A bearing heater's core stands in a sheet-metal housing that is open at the back: two posts joined by a low saddle. Close that back without making a metal loop round the core. Datum: the middle of the housing, heights from the base.

- Posts: each 122 mm wide, outer faces 420 mm apart, tops at 334 mm.
- The window between them, 176 mm wide and open at the top, must stay free for bearings down to the saddle's top at 119 mm. The saddle's rear face reaches down to 100 mm.
- M4 threads in the posts at x = ±98.5 and ±199.5, at 135 and 258 mm height.
- Behind the saddle, a silicone mat presses against this part at about 117 mm. No screw there.
- Warm air from both coils must leave near the posts' tops. The coils are cut out at 130 °C.
- It comes off whenever the hinge is adjusted.
- Swarf about.
- 400 a year.

Sheet metal here would complete a turn round each leg of the core, and that turn would heat. So the panel is G10, a glass-epoxy laminate that insulates and stands the warmth of coils limited to 130 °C. It is a flat 3 mm sheet, drilled and routed, which needs no tool of its own.

One U-shaped piece covers both posts and the saddle, 420 mm wide and from 99 to 334 mm high. The notch is 176 mm wide and starts at 119 mm, level with the saddle, so no edge stands up into the window. The 20 mm strip below it gives the silicone mat an unbroken face to press on.

Eight holes of 5.5 mm take the M4 screws. Their 1.5 mm of play allows for scatter in a welded housing. All eight are on the posts.

Eight slots of 4 × 30 mm behind each post, centred at 302 mm, let the air out high up, where it gathers. They are narrow, to keep larger swarf out.

The model, in CadQuery:

```python
"""Back panel. Glass-epoxy: it closes the core housing without closing a turn. Its y is the height above the base."""

import cadquery as cq

SIDES = (-1, 1)
CLEAR = {3: 3.4, 4: 4.5, 5: 5.5, 6: 6.6, 8: 9, 10: 11}
WIDTH = 420
VENT_W = 4
VENT_L = 30
VENT_PITCH = 10
POST_W = 122
POST_H = 334
SADDLE_H, WINDOW_W = 119, WIDTH - 2 * POST_W
APRON_H = 100
LIP_SCREW = 10.5
BACK_T = 3
BACK_SCREWS = [(s * x, h) for s in SIDES for x in (WINDOW_W / 2 + LIP_SCREW, WIDTH / 2 - LIP_SCREW) for h in (135, 258)]
HINGE_H = 302
VENTS = [(s * (WIDTH - POST_W) / 2 + (i - 3.5) * VENT_PITCH, HINGE_H) for s in SIDES for i in range(8)]

window = (
    cq.Workplane("XY", origin=(0, POST_H, 0))
    .rect(WINDOW_W, 2 * (POST_H - SADDLE_H))
    .extrude(BACK_T)
    .edges("|Z")
    .fillet(3)
)

panel = (
    cq.Workplane("XY", origin=(0, APRON_H - 1, 0))
    .box(WIDTH, POST_H - APRON_H + 1, BACK_T, centered=(True, False, False))
    .cut(window)
    .copyWorkplane(cq.Workplane("XY"))
    .pushPoints(BACK_SCREWS)
    .circle(CLEAR[5] / 2)
    .cutBlind(BACK_T)
    .pushPoints(VENTS)  # air outlet
    .slot2D(VENT_L, VENT_W, 90)
    .cutBlind(BACK_T)
)

result = panel
```
